- Electric heating element that stands on a ring-shaped ceramic shelf and heats a steel retort from outside.
- Three in a row fill one shelf, 346° round the furnace axis. Six in series make one phase.
- Supply: 480 V, three phases in star, at most 100 A each. All 18 together give 65 kW.
- Radii from the axis: retort R418, to which live metal keeps 25 or more; shelf's lip, 8 high, up to R447; brick wall from R520.
- The row's first end meets a flat on a radial terminal rod, R470 to R510. Its last end meets a 12 mm high connecting bar, at R468 or R500.
- It works in air, itself at up to 900 °C, and heats and cools with every batch.
- Yearly need: 1,080.

Resistance comes first. Each phase needs 480² / 65,000 = 3.5 ohms, or 0.59 per ribbon, and draws 78 A. FeCrAl, which survives 900 °C in air, has about 1.45 ohm mm²/m. In a 12 x 1 section that takes 0.59 x 12 / 1.45 = 4.9 m. Its surface then gives off 3,600 W / (2.6 cm x 490 cm) = 2.8 W/cm².

To fit 4.9 m into a third of the shelf, the strip is bent cold into 32 waves over 115.2°. Its 65 straight legs are radial, 52 long and 1.8° apart. The loops have radii of 7 to 8 mm, gentle for a strip 1 mm thick. They reach from R448 to R517, which clears lip and wall and leaves 30 mm to the retort.

The strip stands on edge, 12 high, so both faces radiate. When it grows, the loops flex instead of pushing on the terminals. Both ends are full radial legs, which gives 52 mm of overlap for welding one ribbon to the next.

The model, in CadQuery:

```python
"""Heating ribbon."""

import math
import cadquery as cq

RIBBON_W, RIBBON_T, WAVES, WAVE_A = 12, 1, 32, 3.6
WAVE_IN, WAVE_OUT = 456, 508  # where the straight legs end


def sin(degrees):
    return math.sin(math.radians(degrees))


def cos(degrees):
    return math.cos(math.radians(degrees))


step = WAVE_A / 2


def beside(leg, r, side):
    y, azimuth = side * (-1) ** leg, leg * step
    return (r * cos(azimuth) - y * sin(azimuth), r * sin(azimuth) + y * cos(azimuth))


# out along one side of the ribbon
side = RIBBON_T / 2
outline = (
    cq.Workplane("XY")
    .moveTo(*beside(0, WAVE_OUT, side))
    .lineTo(*beside(0, WAVE_IN, side))
)
for leg in range(1, 2 * WAVES + 1):
    start, end = (WAVE_IN, WAVE_OUT) if leg % 2 else (WAVE_OUT, WAVE_IN)
    outline = outline.tangentArcPoint(beside(leg, start, side), relative=False).lineTo(*beside(leg, end, side))

# and back along the other
side = -RIBBON_T / 2
outline = outline.lineTo(*beside(2 * WAVES, WAVE_IN, side)).lineTo(*beside(2 * WAVES, WAVE_OUT, side))
for leg in reversed(range(2 * WAVES)):
    start, end = (WAVE_OUT, WAVE_IN) if leg % 2 else (WAVE_IN, WAVE_OUT)
    outline = outline.tangentArcPoint(beside(leg, start, side), relative=False).lineTo(*beside(leg, end, side))

result = outline.close().extrude(RIBBON_W, clean=False)
```
